- Takes the drive from a robot's base motor into a hollow reducer, with cables passing up the middle.
- Datum: the reducer sleeve's mounting face is z = 0, its axis vertical; mm.
- Sleeve: flange 172 across, a spigot of 123.95 standing up through this part, six M8 threads on a 152 circle.
- Driver: 29 teeth, module 2.5, 20° pressure angle, teeth thinned by 0.1, 145 from the axis, toothed from z −2 to 24. Its centre may close by up to 0.26.
- A housing boss, 160 across, begins at z 26 and turns at another speed.
- A ball bearing, 140 across, sits on the sleeve from z 26 up, and has to come off before this part.
- Peak torque here 240 N m, 90 N m continuous, at 1,140 rpm, both ways.
- Runs in grease. It must come off its spigot without damage to the sleeve.
- 1,000 a year.

The centre distance and the driver fix 87 teeth, since 2.5 × (87 + 29) / 2 = 145. This is a ring gear blank turned in 16MnCr5, hobbed and case hardened for three-shift duty.

Peak tooth force is 240 / 0.10875 = 2.2 kN. With a 22 mm face and a form factor of 0.43 the root sees 2,200 / (22 × 2.5 × 0.43) = 93 MPa. The driver is 2 mm wider on each side, so the full face always meshes. Each tooth is thinned by 0.2 mm, and the driver's by 0.1 mm, which gives 0.3 mm of backlash. Centres that close by 0.26 mm take 2 × 0.26 × tan 20° = 0.19 mm of it. The 0.11 mm left is for distortion from hardening, as the teeth are not ground. Teeth thinned by only 0.1 mm, like the driver's, would leave 0.01 mm, and the pair could bind.

The 124 mm bore fits the spigot. Six M8 screws sit in counterbores 9 mm deep, because only 4 mm separates the gear from the boss above. Three M8 threads on a 180 mm circle take pullers. They lie between the screw heads and the tooth roots.

The model, in FreeCAD:

```python
"""Centre gear. The sleeve's mounting face, z = 0 in the brief, is z = 292 here."""

import math

import FreeCAD as App
import Part
from FreeCAD import Vector

LEAD_IN = 0.5
PLAY = 0.05
PRESSURE_ANGLE = 20
BACKLASH = 0.2  # off this gear's teeth, which are not ground after hardening; with the driver's 0.1 it takes up their distortion and the play of the pilots that set the centres
MODULE, COUNT, START, END = 2.5, 87, 292, 314
CENTRE_BORE = 124
BOLT_D, SINK_D, SINK_DEPTH = 9, 15, 9
PULLER_D = 8
OVER = 1  # how far cutters reach past the end faces


def polar(radius, angle, level=0):
    return Vector(radius * math.cos(math.radians(angle)), radius * math.sin(math.radians(angle)), level)


def ring(d, count, start=0, level=0):
    return [polar(d / 2, start + 360 * k / count, level) for k in range(count)]


def involute(base, radius):
    angle = math.acos(min(base / radius, 1))
    return math.degrees(math.tan(angle) - angle)


def half_tooth(r):
    """Half the angle that an involute tooth takes up at this radius."""
    pitch = MODULE * COUNT / 2
    base = pitch * math.cos(math.radians(PRESSURE_ANGLE))
    return 90 / COUNT - math.degrees(BACKLASH / 2 / pitch) + involute(base, pitch) - involute(base, r)


def spur_outline(level):
    """Involute teeth, the first on +x."""
    pitch = MODULE * COUNT / 2
    base = pitch * math.cos(math.radians(PRESSURE_ANGLE))
    tip, root = pitch + MODULE, pitch - 1.25 * MODULE
    foot = max(base, root + 0.3 * MODULE)
    flank = [(r, half_tooth(r)) for r in (foot, (foot + tip) / 2, tip)]
    heel = flank[0][1] + math.degrees(0.15 * MODULE / root)
    edges = []
    for k in range(COUNT):
        middle = 360 * k / COUNT
        up = [polar(r, middle - a, level) for r, a in flank]
        down = [polar(r, middle + a, level) for r, a in reversed(flank)]
        heel_end = polar(root, middle + heel, level)
        edges += [
            Part.makeLine(polar(root, middle - heel, level), up[0]),
            Part.Arc(*up).toShape(),
            Part.makeLine(up[-1], down[0]),
            Part.Arc(*down).toShape(),
            Part.makeLine(down[-1], heel_end),
            Part.makeLine(heel_end, polar(root, middle + 360 / COUNT - heel, level)),
        ]
    return Part.Face(Part.Wire(edges))


width = END - START
tip_diameter = MODULE * (COUNT + 2)

# Turned blank, with a lead-in at each end
blank = Part.makeCylinder((tip_diameter - PLAY) / 2, width, Vector(0, 0, START))
blank = blank.cut(Part.makeCylinder(CENTRE_BORE / 2, width + 2 * OVER, Vector(0, 0, START - OVER)))
blank = blank.makeChamfer(LEAD_IN, [e for e in blank.Edges if isinstance(e.Curve, Part.Circle)])
# The seam of the rim goes into a tooth gap, so that it splits no tooth
blank = blank.rotated(Vector(0, 0, 0), Vector(0, 0, 1), 180 / COUNT)

teeth = spur_outline(START - OVER).extrude(Vector(0, 0, width + 2 * OVER))
gear = blank.common(teeth)

cutters = []
for at in ring(152, 6, level=START - OVER):
    cutters.append(Part.makeCylinder(BOLT_D / 2, width + 2 * OVER, at))
for at in ring(152, 6, level=END - SINK_DEPTH):
    cutters.append(Part.makeCylinder(SINK_D / 2, SINK_DEPTH + OVER, at))
for at in ring(180, 3, 30, START - OVER):
    cutters.append(Part.makeCylinder(PULLER_D / 2, width + 2 * OVER, at))

result = gear.cut(cutters)
Part.show(result)
```
